Design the plate that holds PVC pipe adapters upright on a dispensing robot's moving table, at least 30 at a time.

An adapter is 49.5 mm high and weighs 14 g, with its centre of mass 27 mm up. It stands on a flat stem, 19.3 mm across at its foot, 20.3 above and 26.5 long. The head over the stem is 30 mm across its corners. Operators lift the adapters out by hand.

Datum: table centre, x across, y along the travel. The table is 270 (x) by 250 (y), flat, with M4 threads at (±90, ±90) and two 5 mm dowels at (±90, 0), standing 5 mm proud. The needle reaches ±160 in x and −129 to 171 in y; the bead lies 12 mm from each adapter's axis. The plate may overhang the table by 30 mm all round.

The table accelerates at 4.6 m/s². Plate and work count toward an 11 kg limit.

Standing free, an adapter tips at 9.65 / 27 x 9.81 = 3.5 m/s², and the table reaches 4.6. So the plate has to guide the stems, while their feet rest on the table and set the height.

Six rows of six at 45 mm pitch hold 36. The outermost bead lies at 112.5 + 12 = 124.5 mm, inside the needle's 129, and the outer stems still stand on the table. Heads are 15 mm apart for fingers.

Holes are 20.5 mm, so stems drop in with 0.2 mm of play. Over 9.53 mm of thickness that allows 1.2° of lean; 6.5 mm would allow 1.8°. The 15 mm rim needs no such depth. It is rebated from below to 6.5 mm, which saves 0.14 kg.

The blank, 300 x 300 mm, is cut from 6061-T6 plate, milled and anodised dark. It weighs about 1.9 kg. Four countersunk M4 screws sit between the adapters, and two 5.03 mm holes fit the dowels.

The part in build123d (millimetres):

```python
"""Fixture plate."""

from build123d import *

CLEARANCE = {3: 3.4, 4: 4.5, 5: 5.5, 6: 6.6}
TABLE_DOWEL_D = 5
DOWEL_SLIP = 0.03
FIXTURE_W, FIXTURE_EDGE, CUP_PITCH, CUP_ROWS = 300, 6.5, 45, 6
FIXTURE_T, FIXTURE_RIM, CUP_SEAT_D = 9.53, 15, 20.5
FIXTURE_SCREWS = [(x * CUP_PITCH, y * CUP_PITCH) for x in (-2, 2) for y in (-2, 2)]
FIXTURE_PINS = [(-2 * CUP_PITCH, 0), (2 * CUP_PITCH, 0)]
CUPS = [((i - (CUP_ROWS - 1) / 2) * CUP_PITCH, (j - (CUP_ROWS - 1) / 2) * CUP_PITCH) for i in range(CUP_ROWS) for j in range(CUP_ROWS)]
DOWN = (0, 0, -1)
STANDING = (Align.CENTER, Align.CENTER, Align.MIN)
CUT = Mode.SUBTRACT


def rod(points, way, d, length, mode=Mode.ADD):
    with Locations(*(Plane(p, z_dir=way) for p in points)):
        Cylinder(d / 2, length, align=STANDING, mode=mode)


def drill(points, way, d, depth):
    rod(points, way, d, depth, CUT)


def countersink(points, way, m, depth):
    drill(points, way, CLEARANCE[m], depth)
    with Locations(*(Plane(p, z_dir=way) for p in points)):
        Cone(1.12 * m, m / 2, 0.62 * m, align=STANDING, mode=CUT)


with BuildPart() as plate:
    with BuildSketch():
        RectangleRounded(FIXTURE_W, FIXTURE_W, 2)
    extrude(amount=FIXTURE_T)
    with BuildSketch():  # rebate under the rim
        Rectangle(FIXTURE_W, FIXTURE_W)
        Rectangle(FIXTURE_W - 2 * FIXTURE_RIM, FIXTURE_W - 2 * FIXTURE_RIM, mode=CUT)
    extrude(amount=FIXTURE_T - FIXTURE_EDGE, mode=CUT)
    drill([(x, y, FIXTURE_T) for x, y in CUPS], DOWN, CUP_SEAT_D, FIXTURE_T)
    countersink([(x, y, FIXTURE_T) for x, y in FIXTURE_SCREWS], DOWN, 4, FIXTURE_T)
    drill([(x, y, FIXTURE_T) for x, y in FIXTURE_PINS], DOWN, TABLE_DOWEL_D + DOWEL_SLIP, FIXTURE_T)

result = plate.part
```
